- Heats a gas tube and the oven cup above it to 100 °C with less than 15 W, and ties the tube to the gauge's body. 3,000 a year.
- Datum: underside of the tube's collar, on the axis.
- Collar: 16 mm across, flats 13 apart facing ±X, 3 high; tube 12.7 below it.
- A clamp plate, 31 across and 5 thick, presses on the collar. Its key, 5.7 wide, reaches 26 along +Y. Two M3 × 12 screws come from below at Y ±11.6.
- Cup: 54 across, underside at +8.5.
- Three posts, 5 mm hexagons, tops at -2.5, on radius 23 at 30, 150 and 270°; M3 screws pass down into them.
- Cold base plate at -15.5.
- Heater 6.5 × 40, sensor 3 × 12, cut-out 4.5 × 18; wires leave toward -Y.
- Insulation bore 54.
- Body pushed by 100 N, 48 above the datum.

6061 spreads the heat well and machines easily, so I turn the block from bar, then mill and drill it.

The body is 54 mm across and 16 mm high. A 17 mm hub goes 6 mm further down round the tube, to warm more of it, and stops 2 mm above the cold base. The bore is 12.75.

The collar drops into a pocket 13.1 mm wide, whose sides meet its flats. The pocket is 2.5 mm deep, so the collar stands 0.5 mm proud and the clamp bears on it alone. A 32 mm well takes the clamp, and a 6 mm slot its key.

All three cartridges enter from flats at the rear, which give the drill a square start. A lug stays between the flats for the rear post. The heater lies at X 11, leaving 1.4 mm to the tube's bore, and an M4 set screw presses it to the wall. Sensor and cut-out bores are 0.2 over size for cement. Post tops and screw heads sit in 6 mm counterbores.

CAD program (build123d, mm):

```python
"""Heater block. Origin in the underside, over the hub"""

from math import cos, radians, sin
from build123d import *

COLLAR_D = 16
COLLAR_AF = 13
COLLAR_H = 3
COLLAR_Z = 20.5
OVEN_D = 54
BLOCK_Z = 13
CUP_Z = 29
HUB_D, HUB_H, HUB_BORE = 17, 6, 12.75  # the hub ends 2 short of the cold base
WELL_D = 32
WELL_Z = 23
FLAT_Y = -21
LUG_W = 9
HEATER_Z = 18
KEY_W, KEY_L, KEY_R = COLLAR_AF + 0.1, COLLAR_D + 1, 3  # the pocket that keeps the tube from turning
HEATER, PROBE, CUTOUT = (11, 6.5, 40), (-7, 3.2, 12), (-12.5, 4.7, 18)  # x, diameter, length of each bore
CLAMP_HOLES = [(0, -11.6), (0, 11.6)]
TONGUE_WAY = 6
POST_R = 23
POST_ANGLES = (30, 150, 270)
POST_Z = 18
M3_CLEAR = 3.4
M3_SEAT = 6
M3_HEAD = 3
UP = (Align.CENTER, Align.CENTER, Align.MIN)


def polar(r, angle):
    return r * cos(radians(angle)), r * sin(radians(angle))


POSTS = [polar(POST_R, a) for a in POST_ANGLES]


def section(*corners):
    """Half section of a round piece, from (diameter, z) corners."""
    return Face(Wire.make_polygon([(d / 2, 0, z) for d, z in corners]))


def holes(places, d, z0=-150, z1=150):
    """Holes along Z in the piece that is being built; through unless heights are given."""
    with Locations(*[(x, y, z0) for x, y in places]):
        Cylinder(d / 2, z1 - z0, align=UP, mode=Mode.SUBTRACT)


def radial(r, z, angles):
    """Places on a cylinder, with Z pointing outward."""
    return [Rot(0, 0, a) * Pos(r, 0, z) * Rot(0, 90, 0) for a in angles]


top, well, seat, level = (z - BLOCK_Z for z in (CUP_Z, WELL_Z, COLLAR_Z, HEATER_Z))
with BuildPart() as block:
    revolve(section((HUB_BORE, -HUB_H), (HUB_D, -HUB_H), (HUB_D, 0), (OVEN_D, 0), (OVEN_D, top), (WELL_D, top), (WELL_D, well),
                    (COLLAR_AF, well), (COLLAR_AF, seat), (HUB_BORE, seat - 0.4)))
    with BuildSketch(Plane.XY.offset(seat)):
        RectangleRounded(KEY_W, KEY_L, KEY_R)
    extrude(amount=COLLAR_H, mode=Mode.SUBTRACT)
    flat = Plane.XZ.offset(-FLAT_Y)
    with BuildSketch(flat):  # a flat at each side of the rear post
        Rectangle(OVEN_D, OVEN_D)
        Rectangle(LUG_W, OVEN_D, mode=Mode.SUBTRACT)
    extrude(amount=OVEN_D, mode=Mode.SUBTRACT)
    with Locations((0, 0, well)):
        Box(TONGUE_WAY, OVEN_D, top, align=(Align.CENTER, Align.MIN, Align.MIN), mode=Mode.SUBTRACT)
    for x, d, length in (HEATER, PROBE, CUTOUT):
        with Locations(flat), Locations((x, level)):
            Hole(d / 2, length)
    with Locations(*radial(OVEN_D / 2, level, [0])):  # M4 set screw on the heater
        Hole(4 / 2, OVEN_D / 2 - HEATER[0])
    holes(POSTS + CLAMP_HOLES, M3_CLEAR, 0)
    holes(POSTS, M3_SEAT, 0, POST_Z - BLOCK_Z)
    holes(CLAMP_HOLES, M3_SEAT, 0, M3_HEAD)

result = block.part
```
